- Climbs a Tr 18 x 4 steel screw in a bed end and draws up two wire ropes.
- Datum: the screw's axis. The ropes hang 23 mm either side of it, each from an M8 stud with a nut, 13 mm across flats, on top.
- Two flat guides, 30 mm apart and parallel to the ropes' line, keep the part from turning.
- Two sheaves of 32 mm radius stand 52 mm either side of the axis, in line with the ropes. At the lowest setting the part rests on a stop 7 mm above the sheaves' axes and must clear them.
- The upper stop is 240 mm above the lower one. At least 200 mm of travel is wanted.
- Pull: up to 1,600 N on one rope, 2,000 N on both together.
- Slow turning, a few times a day, light grease.
- 4,000 a year, two per bed.

A steel screw wants a softer nut that slides well, so this is free-cutting brass, milled, drilled and tapped. It has to be long for its thread yet sit low between the sheaves, which gives a T shape. A boss 26 mm wide dips between the wheels, and wings 64 mm across and 10 mm thick lie flush with its top and clear the rims by about 1.7 mm at the lowest setting.

The whole is 30 mm high, which leaves 210 mm of travel. With 2,000 N on 30 mm of thread the flanks see under 3 MPa, so wear should be slow. The wing bends under 1,600 N at 10 mm from the boss: 16 N·m on 29 x 10 mm, or 33 MPa.

At 29 mm wide it has 0.5 mm to each guide. The 8.5 mm rope holes let the M8 studs through, so the nuts on top can level each corner.

CAD program (FreeCAD, mm):

```python
"""Lift nut."""

import FreeCAD as App
import Part
from FreeCAD import Vector

THREAD_D = 18
NUT = (29, 64, 30)
NUT_BOSS = 26
NUT_WING = 10
CABLE_Y = (23, 398)
CABLE_HOLE = 8.5

# The ropes' studs hang in its wings; its boss passes between the sheaves
wings = Part.makeBox(
    NUT[0], NUT[1], NUT_WING, Vector(-NUT[0] / 2, -NUT[1] / 2, NUT[2] - NUT_WING)
)
boss = Part.makeBox(NUT[0], NUT_BOSS, NUT[2], Vector(-NUT[0] / 2, -NUT_BOSS / 2, 0))
holes = [Part.makeCylinder(THREAD_D / 2, NUT[2])]
for y in (-CABLE_Y[0], CABLE_Y[0]):
    holes.append(Part.makeCylinder(CABLE_HOLE / 2, NUT[2], Vector(0, y, 0)))

result = boss.fuse(wings).cut(holes).removeSplitter()
Part.show(result)
```
